An undriven, balanced arm carries the optics that rest on a patient's eye with 1.5 N. This hub is its pivot, so low friction and no play count for more than strength. The arm weighs about 16 kg, centred about 45 mm beyond the joint with the arm's root.

Measure from that joint face toward the bearings.
- Two bearings, 50 × 65 × 7, sit on a fixed nose at 1 to 8 and 20 to 27.
- The nose has a flange, 76 across, that begins at 28. Its end cap, 53 across, reaches 3.7 past the joint face with its screw heads.
- The root block has a bore of 70, 5 deep, and is 60 thick. Screws M5 × 70 come through it on an 80 circle, four at 45°.
- An encoder's scale ring, bore 90, lies at 8 to 18.
- A linkage rod, 10 thick, crosses beside the hub when the arm is down. Its surface begins 24.5 from the joint face, and comes within 38.8 of the axis.

A laser beam runs along its axis, through the hollow nose, so the hub must be open at the joint, and stray light matters. Output: 250 a year.

Friction at the eye comes from these bearings, so they must not be squeezed. Their seats are bored to 65.04 and the outer rings set in retaining compound. A rib 62 across between the seats keeps them apart.

With 16 kg centred 45 mm past the joint, the outer bearing carries 157 × 68.5 / 19 = 566 N, which is light for this size.

The outside has two diameters. For 21.5 mm from the joint it is 90, which carries the scale ring and gives the M5 threads on the 80 circle enough metal. Beyond that it drops to 74, because the rod would strike a 90 hub: radius 37 passes the rod with 1.8 mm to spare, and still leaves a 4.5 mm wall round the bearing.

A spigot of 69.96, 3 long, centres the root block. The piece is turned from aluminium tube and anodised black against stray light.

The part in FreeCAD (millimetres):

```python
"""Inner hub. It is narrow where the linkage rod passes. Its thin-section bearings are set in retaining compound.
Its axis is z. The joint face lies at z = 136, and the bearings toward lower z. The screws' pattern is turned by 4.5 degrees, as the parked arm leans."""

import math
import FreeCAD as App
import Part
from FreeCAD import Vector

YIELD = 4.5
LINK_Z = 106.5
NOSE_BEARING, NOSE_BEARINGS_Z = (50, 65, 7), (109, 128)  # 61810
INNER_HUB_D, INNER_HUB_PCD, INNER_HUB_PILOT = (74, 90), 80, 70
BEAM_Z = 166
BLOCK = 60
PITCH = {3: 0.5, 4: 0.7, 5: 0.8, 6: 1, 8: 1.25, 12: 1.75, 16: 2}
TAP_DRILL = {3: 2.5, 4: 3.3, 5: 4.2, 6: 5, 8: 6.8, 12: 10.2, 16: 14}
UP = Vector(0, 0, 1)


def sin(degrees):
    return math.sin(math.radians(degrees))


def cos(degrees):
    return math.cos(math.radians(degrees))


def clock(radius, angle):
    return -radius * sin(angle), radius * cos(angle)


def circle(pcd, count, start=0):
    return [clock(pcd / 2, start + 360 * k / count) for k in range(count)]


def section(*corners):
    """Half the section of a round piece, as radius and z."""
    points = [Vector(r, 0, z) for r, z in corners]
    return Part.Face(Part.makePolygon(points + points[:1]))


def thread_depth(d, length, grip):
    return math.ceil(length - grip + 2 * PITCH[d])


def tap(body, d, depth, level, spots):
    """Tapped holes, blind with room under the tap."""
    drill_depth = depth + math.ceil(2 * PITCH[d])
    holes = []
    for x, y in spots:
        holes.append(Part.makeCylinder(d / 2, depth + 0.5, Vector(x, y, level - depth)))
        holes.append(Part.makeCylinder(TAP_DRILL[d] / 2, drill_depth + 0.5, Vector(x, y, level - drill_depth)))
    return body.cut(holes)


ROOT_SCREWS = (5, 70, BLOCK)  # diameter, length, grip
LEAD_IN = 0.5
PILOT_L = 3

seat_r, (first, second), start, face = NOSE_BEARING[1] / 2 + 0.02, NOSE_BEARINGS_Z, NOSE_BEARINGS_Z[0] - 0.5, BEAM_Z - BLOCK / 2
(narrow, wide), pilot_r, end = INNER_HUB_D, INNER_HUB_PILOT / 2 - 0.02, face + PILOT_L
hub = section((seat_r + LEAD_IN, start), (narrow / 2, start), (narrow / 2, LINK_Z + 8), (wide / 2, LINK_Z + 8), (wide / 2, face), (pilot_r, face), (pilot_r, end - LEAD_IN),
              (pilot_r - LEAD_IN, end), (seat_r + LEAD_IN, end), (seat_r, end - LEAD_IN), (seat_r, second),
              (seat_r - 1.5, second), (seat_r - 1.5, first + NOSE_BEARING[2]), (seat_r, first + NOSE_BEARING[2]), (seat_r, start + LEAD_IN)).revolve(Vector(0, 0, 0), UP, 360)
hub = tap(hub, ROOT_SCREWS[0], thread_depth(*ROOT_SCREWS), face, circle(INNER_HUB_PCD, 4, 45 + YIELD))

result = hub
Part.show(result)
```
